A folded foot pump must stay shut in a car boot. A catch on the frame's far rail holds the sprung pedal arm down, and the user flicks it off by hand.

Heights are from the centre of a 5 mm hole in the rail; distances are from the pump's mid-plane.

- Rail: 1.5 mm web, outer face at 40.5 mm. Its upper edge, 6.8 mm high, has a flange reaching inward to 36 mm.
- Arm: top face 38 mm high, outer face at 35.5 mm, with a 3.6 mm outside radius between them. Its 2 mm top flange ends at 29 mm, open below.
- Pressing the pedal fully lowers the arm 5.4 mm here.
- The arm pulls up with 10 N.
- The catch must stay on the pump when open, swing clear of the arm, and keep within 50 mm of the mid-plane when shut.

Yearly need: 200,000.

Ten newtons need little metal, so one bent wire does the whole job: 3 mm C10C, zinc plated.

Its lower end is an eye of 7 mm inside diameter, which passes through the hole and round the rail's upper flange. It is the hinge, with no separate pin. The wire former leaves it as an open U, and it is closed to 298 degrees once threaded, so the latch cannot get lost.

From the eye the leg rises outside the rail and leans 12 degrees inward to meet the arm. It crosses the top flange and turns square down behind its edge. The tail reaches 5.5 mm below the arm's top, 3.5 mm past the flange, so a knock does not slip it off.

The price is a tight release. The arm's 5.4 mm drop and the eye's play in its hole only just free the tail, so the pedal must be pressed right down.

The model, in FreeCAD:

```python
"""Latch. Its eye is closed once it is threaded through the rail."""

import FreeCAD as App
import Part
from FreeCAD import Vector
from math import cos, radians, sin

RAIL_Y = 40.5
RAIL_RISE = 8.5
ARM_Y = 35.5
ARM_DEPTH = 15.5
ARM_FLANGE = 6.5
ARM_RISE = 35
ARM_FRONT = 106
LATCH_WIRE = 3
EYE_R = 5
EYE_WRAP = 298
LATCH_LEAN = 12
HOOK_R = 3
HOOK_DEPTH = 5.5


def polar(start, angle, along, across=0):
    c, s = cos(radians(angle)), sin(radians(angle))
    return start + Vector(0, along * c - across * s, along * s + across * c)


ORIGIN = Vector(0, 0, 0)
CRANK = polar(ORIGIN, ARM_RISE, ARM_FRONT)
LATCH_AT = polar(ORIGIN, RAIL_RISE, 207)
ARM_TOP = CRANK.z + ARM_DEPTH / 2

EYE_Y, EYE_Z = RAIL_Y - 2, LATCH_AT.z + 5.3


def latch_path():
    """From the eye through the far rail, up, across the arm and square down behind it. The origin is the eye's middle."""
    lean = radians(LATCH_LEAN)
    leg = (ARM_TOP + LATCH_WIRE / 2 - EYE_Z - HOOK_R - (EYE_R - HOOK_R) * sin(lean)) / cos(lean)
    # middles of the two bends over the arm
    front = polar(ORIGIN, LATCH_LEAN, EYE_R - HOOK_R, leg)
    back = Vector(0, ARM_Y - ARM_FLANGE + 0.2 - EYE_Y, front.z)

    eye_start = polar(ORIGIN, LATCH_LEAN - EYE_WRAP, EYE_R)
    eye_middle = polar(ORIGIN, LATCH_LEAN - EYE_WRAP / 2, EYE_R)
    eye_end = polar(ORIGIN, LATCH_LEAN, EYE_R)
    front_start = polar(front, LATCH_LEAN, HOOK_R)
    front_middle = polar(front, (LATCH_LEAN + 90) / 2, HOOK_R)
    front_end = polar(front, 90, HOOK_R)
    back_start = polar(back, 90, HOOK_R)
    back_middle = polar(back, 135, HOOK_R)
    back_end = polar(back, 180, HOOK_R)
    tip = back_end - Vector(0, 0, HOOK_DEPTH + LATCH_WIRE / 2 - HOOK_R)

    return Part.Wire([
        Part.Arc(eye_start, eye_middle, eye_end).toShape(),
        Part.LineSegment(eye_end, front_start).toShape(),
        Part.Arc(front_start, front_middle, front_end).toShape(),
        Part.LineSegment(front_end, back_start).toShape(),
        Part.Arc(back_start, back_middle, back_end).toShape(),
        Part.LineSegment(back_end, tip).toShape(),
    ])


start = polar(ORIGIN, LATCH_LEAN - EYE_WRAP, EYE_R)
ahead = polar(ORIGIN, LATCH_LEAN - EYE_WRAP, 0, 1)

profile = Part.Wire([Part.Circle(start, ahead, LATCH_WIRE / 2).toShape()])
result = latch_path().makePipeShell([profile], True, False)
Part.show(result)
```
